A lift that sets layers of 25 µm has a measuring tape on its fixed column. The read head rides on the moving carriage, and this part holds it there.

1. Datum: the carriage wall's underside and its front face. The wall is 25 mm thick, front to back.
2. The underside has two M5 threads, 7 and 18 mm behind the front face.
3. The read head's mounting face must lie 51 mm behind the front face, so that the head, 17 mm deep, clears the tape by 0.5 mm. It has two M3 threads, 11 and 29 mm above the underside, and is 36 mm high and 16.5 mm wide.
4. A fixed ledge passes 15 mm to one side of the centre line.
5. The head's cable may pull 5 N vertically; the head may then move by 3 µm at most.
6. 40 a year.

The screws are under the wall and the head is behind it, so the part is an L: a foot that runs back beneath the wall, and an upright that carries the head on its outer face.

Stiffness along the travel decides the foot. Its free part is about 23 mm long. At 20 mm wide and 8 mm thick in aluminium, a 5 N pull at the head's middle moves it by about 2 µm, the upright's bending included, which is within the limit. The 20 mm width supports the 16.5 mm head and leaves 5 mm to the ledge. The upright is 6 mm thick and rises 40 mm, behind the whole head, with a 5 mm radius in the inner corner.

I mill it from a 6061 block. Both mounting faces can then be cut square to each other, which a bent strip wouldn't hold against a gap of 0.5 mm. Two 5.5 mm and two 3.4 mm holes take the screws.

CAD program (OpenSCAD, mm):

```openscad
// Reader arm. The carriage wall's underside is z = 0; its front face is x = 95, and x runs rearward.

$fn = 96;
eps = 0.01;

KNEE_BACK = [95, 120];
CLEARANCE = [[3, 3.4], [5, 5.5]];  // screw size, hole diameter
READER_H = 17;
BLOCK_TOP = 45;

RAIL_SEAT_X = KNEE_BACK[1] + BLOCK_TOP;
SCALE_T = 1.5;
READER_Z = 20;
READER_GAP = 0.5;
READER_X = RAIL_SEAT_X - SCALE_T - READER_GAP - READER_H;
READER_ARM_T = 6;

width = 20;
foot_t = 8;
corner_r = 5;
start = KNEE_BACK[0];
top = 2 * READER_Z;

module profile() {
    // rounds the inner corner only
    offset(r = -corner_r) offset(delta = corner_r)
        polygon([
            [start, -foot_t],
            [READER_X, -foot_t],
            [READER_X, top],
            [READER_X - READER_ARM_T, top],
            [READER_X - READER_ARM_T, 0],
            [start, 0]
        ]);
}

module screw_hole(d, grip) {
    translate([0, 0, -eps])
        cylinder(d = lookup(d, CLEARANCE), h = grip + 2 * eps);
}

difference() {
    rotate([90, 0, 0])
        linear_extrude(width, center = true)
            profile();

    // arm screws, up through the foot
    for (s = [-1, 1])
        translate([(KNEE_BACK[0] + KNEE_BACK[1]) / 2 + s * 5.5, 0, -foot_t])
            screw_hole(5, foot_t);

    // reader screws, through the upright
    for (s = [-1, 1])
        translate([READER_X - READER_ARM_T, 0, READER_Z + s * 9])
            rotate([0, 90, 0])
                screw_hole(3, READER_ARM_T);
}
```
